Between the front panel of a robot cabinet and the button panel above it runs a gap of up to 12 mm, from 895 to 907 mm above the floor. One can see the frame and wiring through it. Close the view from behind; 40 a year.

Both panels share one curve, seen from above. On their inner faces that is a bow of 536 mm radius over 44°, then 3 mm straight and a 58 mm radius corner of 68° at each side. The flat returns that follow are 31 mm long and lie directly on the cabinet's bare aluminium posts, which begin where the corners end.

Your part is fixed to the button panel, and the front panel comes on afterwards, from ahead. The buttons' nuts reach down to 925 mm. It carries no load. It should look like a dark shadow line.

Nothing pulls on it, so it only has to follow the curve and stay dark. Black ABS, 2 mm thick, needs no paint and can be glued to the upper panel.

The strip is 32 mm high, from 885 to 917 mm. That laps at least 10 mm behind each panel, enough to glue above and to hide the edge below, and it stays 8 mm under the buttons' nuts.

Its outer face has the panels' inner radii, so it lies against both. At each corner it bends by 66° and stops 2° short of the corner's end, 2 mm from the post. On the returns there is no room between panel and post.

Bends of 56° with 4 mm straight ends would leave an opening 8 mm wide in front of each post, through which one sees into the cabinet. The straight ends would also press 0.14 mm into the panels' curve.

Along the returns the bare posts would show in the gap. So once both panels are on, a piece of black tape, 12 mm wide and 40 mm long, is stuck into the gap at each side. It covers the 31 mm of post, bridges the last 2 mm and laps 7 mm onto the strip. It has to be peeled off before the button panel is removed.

At this volume a mould makes no sense. The strip is cut flat, about 548 mm long, and bent hot over a form.

The model, in FreeCAD:

```python
"""Gap strip. Backs the gap between front panel and fascia."""

import math
import FreeCAD as App
import Part
from FreeCAD import Vector

CORNER_R = 60
CORNER_Y = 218
CABINET_HALF = 242
BOW = 22
PANEL_T = 2
PANEL_Z = (385, 895)
FASCIA_Z = 907
BOW_R = (CABINET_HALF - CORNER_R * (1 - math.sin(math.radians(BOW))) - 3 * math.cos(math.radians(BOW))) / math.sin(math.radians(BOW))


def sin(degrees):
    return math.sin(math.radians(degrees))


def cos(degrees):
    return math.cos(math.radians(degrees))


def polar(r, angle, z=0):
    return Vector(r * cos(angle), r * sin(angle), z)


def strip(start, heading, thickness, legs):
    """The edge view of bent sheet: legs are flat lengths and bends (angle, inside radius); the metal lies left of the way."""
    at, t = Vector(*start), thickness
    first = Part.LineSegment(at, at + polar(t, heading + 90)).toShape()
    right, left = [], []
    for leg in legs:
        if isinstance(leg, tuple):
            angle, radius = leg
            hand = math.copysign(90, angle)
            outer = radius + t * (angle > 0)
            centre = at + polar(outer, heading + hand)
            for side, r in ((right, outer), (left, radius + t * (angle < 0))):
                points = [centre + polar(r, heading - hand + angle * k / 2) for k in range(3)]
                side.append(Part.Arc(*points).toShape())
            heading += angle
            at = centre + polar(outer, heading - hand)
        else:
            for side, p in ((right, at), (left, at + polar(t, heading + 90))):
                side.append(Part.LineSegment(p, p + polar(leg, heading)).toShape())
            at = at + polar(leg, heading)
    last = Part.LineSegment(at, at + polar(t, heading + 90)).toShape()
    return Part.Face(Part.Wire(right + [last] + left[::-1] + [first]))


# The bends stop 2 degrees short of the corners' ends, clear of the posts; black tape covers the rest of the gap
GAP_STRIP = strip((PANEL_T - CABINET_HALF + (CORNER_R - PANEL_T) * (1 - cos(2)), -CORNER_Y - (CORNER_R - PANEL_T) * sin(2), PANEL_Z[1] - 10), -88, PANEL_T,
                  [(88 - BOW, CORNER_R - 2 * PANEL_T), 3, (2 * BOW, BOW_R - 2 * PANEL_T), 3, (88 - BOW, CORNER_R - 2 * PANEL_T)])

result = GAP_STRIP.extrude(Vector(0, 0, FASCIA_Z - PANEL_Z[1] + 20))
Part.show(result)
```
